Two of these run lengthwise under the rover's hopper, one each side. Measure everything forward from the rear end.

A 25.4 mm square post stands on top, flush with that end, and a cross bar of the same size meets the inner side there. The side bracket to the chassis has M6 holes at 97.7, 247.7 and 397.7. A gusset beside the post has M6 holes at 44.7 and 70.7. All five holes are at mid-height and are bolted right through. The hopper rests on rubber pads of 16 mm diameter, centred at 237.7 and 447.7 and 4 mm outboard of the rail's centreline.

At the start of a tip, the hopper's pivot on the post, 331 mm above the rail's centreline and 20 mm from the end, pushes up to 550 N rearward and 710 N up. Post and cross bar are 6061 tube. We need two a year.

The post's moment decides the section. At the gusset's front bolt, where the rail takes all of it, it is 550 × 0.331 - 710 × 0.050 = 147 N m. A 25.4 mm square tube with 3.2 mm wall has a modulus of 1,876 mm³, so the stress is 78 MPa.

6061-T6 tube gives that strength at low mass and welds to the post and cross bar, which are the same alloy. Using their size also makes all the faces flush at the corner. The pads, 4 mm off centre, still lie wholly on the 25.4 mm top.

It is sawn to 475.7 mm, which carries it 20 mm past the edge of the front pad. Five 6.6 mm holes are drilled through both side walls in a jig. They sit at mid-height, where bending stress is lowest, and the bolts clamp across the tube, so its 3.2 mm walls must bear their tension.

The part in CadQuery (millimetres):

```python
"""Deck rail. x points to the rear; the front end lies at x = 32 and the rear end at x = 507.7."""

import cadquery as cq

CLEAR = {3: 3.4, 4: 4.5, 5: 5.5, 6: 6.6, 8: 9}  # screw holes
THROUGH = 1000
TUBE, TUBE_WALL = 25.4, 3.2
DECK_FRONT = 32
POST_X = 495
DECK_REAR = POST_X + TUBE / 2
ANGLE_X = 260
ANGLE_BOLTS = (-150, 0, 150)
GUSSET_RAIL_X = (437, 463)


def holes(d, points, plane="XY", depth=THROUGH):
    """Through holes square to a plane; depth reaches to both sides of it."""
    return cq.Workplane(plane).pushPoints(points).circle(d / 2).extrude(depth, both=True)


rail = (
    cq.Workplane("YZ", origin=(DECK_FRONT, 0, 0))
    .rect(TUBE, TUBE)
    .rect(TUBE - 2 * TUBE_WALL, TUBE - 2 * TUBE_WALL)
    .extrude(DECK_REAR - DECK_FRONT)
    .cut(holes(CLEAR[6], [(x, 0) for x in (*(ANGLE_X + x for x in ANGLE_BOLTS), *GUSSET_RAIL_X)], "XZ"))
)

result = rail
```
